Two 60 mm fans, each 38 mm long with a 57.6 mm bore and 4.8 mm screws on a 50 mm square, need a housing that ducts their air in line and drops as one unit into a sheet-metal tray. From the centreline (x), the back of the module's faceplate (y) and its lower edge (z), the fan axis is at z 39 and the top may reach z 70.4. The tray offers a floor at z 3.2 with M2.5 screws from below at x ±24, y 101.5, lips whose inner faces stand at x ±30.3, up to z 9, and two tabs, 1 mm thick and 11.6 wide, whose tops lie at z 70.4 and end at y 31, with screws at x ±20.8, y 25.5. Its front flanges reach back to y 20.2, at the sides only from z 19.9 to 58.1 and elsewhere to y 13.6. Foam between the fans and the floor keeps the air from running back. The bay is 63.2 mm wide, and its roof carries a 2 mm wide centre rib from y 115 rearward, which should guide the unit in; 30,000 a year.

Both fans must be reachable with a driver, so the housing is open below and at its ends: a roof, two walls and eight lugs folded inward. The fans enter from below and are screwed from outside, front and rear. The lugs' inner corners are cut back to 30 mm from the axis, which clears the 28.8 mm bore radius.

It is 1 mm DC01 from a progressive die, zinc-plated. Two seats in the roof are sunk by one thickness, so the tray's tabs lie flush. Two feet step in by 1.4 mm and pass the lips with 0.4 mm to spare. The screws hold in drawn, tapped collars, which give 2 mm of thread instead of 1.

Behind the fans the roof runs on as a nose, tapering from 59 to 39 mm. Its slot opens at 10.6 mm and narrows to 2.4 mm, so the rib centres the unit.

The model, in CadQuery:

```python
"""Cover."""

from math import radians, tan
import cadquery as cq

T, BEND_R = 1, 0.8
FOLD = T + BEND_R  # from an outer face to where its bend begins
SEAM = 0.4  # between tray and cover
WIDTH, BOTTOM, TOP = 62.6, 2.2, 70.4
HALF, FLOOR = WIDTH / 2, BOTTOM + T
FLAT = HALF - FOLD  # half of the flat between the side bends
FAN_PITCH = 50
FAN_Z = 39
COLLAR_END = 20.2
TAB_X = 20.8
TAB_SCREW_Y = 25.5
CASE_THREAD = 2.5
COVER_START, COVER_END, ROOF_START = 14, 112, COLLAR_END + SEAM
LUG_IN, LUG_LOW, LUG_HIGH, LUG_CHAMFER, LUG_R = 19, 19.5, 29.2, 4, 1.2  # from the fans' axis
LUG_HOLE, LUG_SINK = 5.2, 6.6
NOSE_END, NOSE_HALF, KEY_W, KEY_END, FUNNEL_W, FUNNEL_Y = 130, 19.5, 2.4, 112.5, 10.6, 122.5
SEAT_W, SEAT_Y, SEAT_END, LANCE = 12.6, 31.3, 33.5, 0.02  # the tabs' seats are lanced and joggled, so their sides are square
FOOT_Y, FOOT_L, FOOT_IN, FOOT_SCREW_X, COVER_COLLAR_H = 101.5, 14, 21, 24, 1  # length, screws and tapped collars
JOG_Z, JOG, JOG_ANGLE = 11.5, T + SEAM, 30  # the feet step in to pass the lips
FAN_HOLES = [(sx * FAN_PITCH / 2, FAN_Z + sz * FAN_PITCH / 2) for sx in (-1, 1) for sz in (-1, 1)]
TAB_SCREWS = [(s * TAB_X, TAB_SCREW_Y) for s in (-1, 1)]
FOOT_SCREWS = [(s * FOOT_SCREW_X, FOOT_Y) for s in (-1, 1)]


def across(y):
    """The upright plane at y, with x and z as its axes; it faces the front."""
    return cq.Workplane("XZ", origin=(0, y, 0))


def folded(section, points, radius=BEND_R + T / 2, thickness=T):
    """The section of a bent sheet, from the corners of its middle line."""
    for path in (points, points[::-1]):  # out along one face, back along the other
        corners = [cq.Vector(*p) for p in path]
        runs = [(b - a).normalized() for a, b in zip(corners, corners[1:])]
        offsets = [cq.Vector(-run.y, run.x) * (thickness / 2) for run in runs]
        start, end = corners[0] + offsets[0], corners[-1] + offsets[-1]
        go = section.moveTo if path is points else section.lineTo
        section = go(start.x, start.y)
        for i, corner in enumerate(corners[1:-1]):
            setback = radius * tan(runs[i].getAngle(runs[i + 1]) / 2)
            a = corner - runs[i] * setback + offsets[i]
            b = corner + runs[i + 1] * setback + offsets[i + 1]
            section = section.lineTo(a.x, a.y).tangentArcPoint((b.x, b.y), relative=False)
        section = section.lineTo(end.x, end.y)
    return section.close()


def nose():
    """The roof's tapered nose; its slot takes the bay's key rib."""
    root = COVER_END - FOLD
    return (
        cq.Workplane("XY", origin=(0, 0, TOP - T))
        .moveTo(-FLAT, root)
        .lineTo(FLAT, root)
        .lineTo(FLAT, COVER_END)
        .lineTo(NOSE_HALF, NOSE_END)
        .lineTo(FUNNEL_W / 2, NOSE_END)
        .lineTo(KEY_W / 2, FUNNEL_Y)
        .lineTo(KEY_W / 2, KEY_END + KEY_W / 2)
        .threePointArc((0, KEY_END), (-KEY_W / 2, KEY_END + KEY_W / 2))
        .lineTo(-KEY_W / 2, FUNNEL_Y)
        .lineTo(-FUNNEL_W / 2, NOSE_END)
        .lineTo(-NOSE_HALF, NOSE_END)
        .lineTo(-FLAT, COVER_END)
        .close()
        .extrude(T)
        .edges("|Z")
        .edges(">Y")
        .fillet(T)
    )


def lug():
    """The flat of one fan lug, cut back to clear the fan's bore."""
    return (
        cq.Workplane("XZ", origin=(0, COVER_START + T, FAN_Z))
        .polyline([(FLAT, LUG_LOW), (FLAT, LUG_HIGH), (LUG_IN, LUG_HIGH), (LUG_IN, LUG_LOW + LUG_CHAMFER), (LUG_IN + LUG_CHAMFER, LUG_LOW)])
        .close()
        .extrude(T)
        .edges("|Y")
        .edges("<X")
        .fillet(LUG_R)
    )


side, high, hem = HALF - T / 2, TOP - T / 2, FAN_Z - LUG_HIGH

lugs = (
    folded(
        cq.Workplane("XY", origin=(0, 0, FAN_Z + LUG_LOW)),
        [(side, ROOF_START + T), (side, COVER_START + T / 2), (FLAT - T, COVER_START + T / 2)],
    )
    .extrude(LUG_HIGH - LUG_LOW)
    .union(lug())
    .copyWorkplane(across(COVER_START))
    .pushPoints([FAN_HOLES[-1]])
    .cskHole(LUG_HOLE, LUG_SINK, 90)
    .mirror("XY", (0, 0, FAN_Z), union=True)
    .mirror("XZ", (0, (COVER_START + COVER_END) / 2, 0), union=True)
)

# the right half of the duct
cover = (
    folded(across(COVER_END - FOLD), [(0, high), (side, high), (side, hem)])
    .extrude(COVER_END - FOLD - ROOF_START)
    .union(lugs)
)

# reliefs beside the foot
reliefs = (
    cq.Workplane("YZ", origin=(HALF - T, 0, 0))
    .moveTo(FOOT_Y, (hem + JOG_Z + T) / 2)
    .rect(FOOT_L + 2 * T, JOG_Z + T - hem)
    .extrude(T)
)
foot = folded(
    across(FOOT_Y),
    [(side, JOG_Z + T), (side, JOG_Z), (side - JOG, JOG_Z - JOG / tan(radians(JOG_ANGLE))), (side - JOG, FLOOR + T / 2), (FOOT_IN, FLOOR + T / 2)],
).extrude(FOOT_L / 2, both=True)
cover = cover.cut(reliefs).union(foot)

# a sunken seat, on which the tray's tab lies flush
opening = (
    cq.Workplane("XY", origin=(0, 0, TOP - T))
    .moveTo(TAB_X, (ROOF_START + SEAT_END) / 2)
    .rect(SEAT_W + 2 * LANCE, SEAT_END - ROOF_START)
    .extrude(T)
)
seat = folded(
    cq.Workplane("YZ", origin=(TAB_X, 0, 0)),
    [(ROOF_START, high - T), (SEAT_Y, high - T), (SEAT_Y + T / tan(radians(JOG_ANGLE)), high), (SEAT_END, high)],
).extrude(SEAT_W / 2, both=True)
cover = cover.cut(opening).union(seat)

# drawn and tapped collars
for screw, z, length in (
    (TAB_SCREWS[1], TOP - T, -(T + COVER_COLLAR_H)),
    (FOOT_SCREWS[1], FLOOR, T + COVER_COLLAR_H),
):
    collar = cq.Workplane("XY", origin=(*screw, z)).circle((CASE_THREAD + T) / 2).extrude(length)
    thread = cq.Workplane("XY", origin=(*screw, z)).circle(CASE_THREAD / 2).extrude(length)
    cover = cover.union(collar).cut(thread)

cover = cover.mirror("YZ", union=True).union(nose())

result = cover
```
